Two posts of a server cabinet are joined at the top by this bar, at the front and again at the rear. Datum: stop plane, post tops and centre line.

- The posts' outer walls are 593 apart inside. Each has a back wall 18 to 19.5 behind the stop plane, from 269 outward.
- A door bumper or the rear panel closes against the stop plane, down to 34.4 below the post tops.
- At the rear, two latch bolts, 202 either side, rise 5 behind that lower edge. A lock cam at the centre rises 17.5. Both start 2.5 behind the plane.
- The roof's M8 studs come down at 200 and 246 either side, 14.5 behind the plane, with 17.9 mm flange nuts below.
- Tilting the loaded cabinet puts 63 N m into each corner.

Indoors, dry. Needed: 2,000 a year.

A downward-open channel answers all of these at once: its web rests on the posts, and its longer leg is both door stop and latch catch. It is punched and folded from 1.9 mm DC01 steel, then welded to the posts and painted.

The longer leg is 36.3 mm high overall and ends 34.4 below the post tops. Being 1.9 thick, it leaves 0.6 mm of play in front of the latch bolts and cam. The other leg is 16 mm high and passes behind the posts' back walls.

The 29 mm width leaves a flat of about 21 mm between the inside bends, enough for a 17.9 mm nut flange. The four stud holes are 9 mm.

At a hole, the section has about 610 mm³ in vertical bending. The corner moment of 63 N m therefore gives some 103 MPa, below the sheet's 140 MPa yield.

CAD program (FreeCAD, mm):

```python
"""Top bar. A channel inside the roof; its longer leg is the door's stop and the rear panel's catch.

x = 0 is the centre line and y = 0 the stop plane, with +Y into the cabinet; z = 0 is the web's top, 1.9 above the post tops.
"""

import FreeCAD as App
import Part
from FreeCAD import Vector

SKIN = 1.21
MEDIUM = 1.52
THICK = 1.9
CLEARANCE = {4: 4.5, 5: 5.5, 6: 6.6, 8: 9, 12: 13.5}
WIDTH = 600
FLOOR_GAP = 88
BASE_H = 70
OPENING_H = 1100
ROOF_H = 30
SILL_Z = FLOOR_GAP + BASE_H
TOP_Z = SILL_Z + OPENING_H + ROOF_H
POST_INSET = 2
FACE_X = WIDTH / 2 - POST_INSET
BAR_W = 29
BAR_LIP = 9.5
BAR_LEG = 16
STUD_SIZE = {5: (6.5, 0.8, 11.2), 6: (14, 1.5, 10), 8: (18, 2, 12)}  # weld studs: head, its height, thread length
BAR_TOP_Z = TOP_Z - SKIN - STUD_SIZE[8][1]
BOLT_XS = (-246, -200, 200, 246)

stop_z = SILL_Z + OPENING_H - BAR_LIP - BAR_TOP_Z
half_length = FACE_X - MEDIUM


def long_edges(shape, z):
    return [e for e in shape.Edges if e.Length > half_length and abs(e.CenterOfMass.z - z) < 0.01]


profile = [
    (BAR_W, -BAR_LEG),
    (BAR_W, 0),
    (0, 0),
    (0, stop_z),
    (THICK, stop_z),
    (THICK, -THICK),
    (BAR_W - THICK, -THICK),
    (BAR_W - THICK, -BAR_LEG),
]
points = [Vector(-half_length, y, z) for y, z in profile]
bar = Part.Face(Part.makePolygon(points + points[:1])).extrude(Vector(2 * half_length, 0, 0))

# the bends, inside and outside
bar = bar.makeFillet(THICK, long_edges(bar, -THICK))
bar = bar.makeFillet(2 * THICK, long_edges(bar, 0))

for x in BOLT_XS:
    bar = bar.cut(Part.makeCylinder(CLEARANCE[8] / 2, THICK + 2, Vector(x, BAR_W / 2, -THICK - 1)))

result = bar
Part.show(result)
```
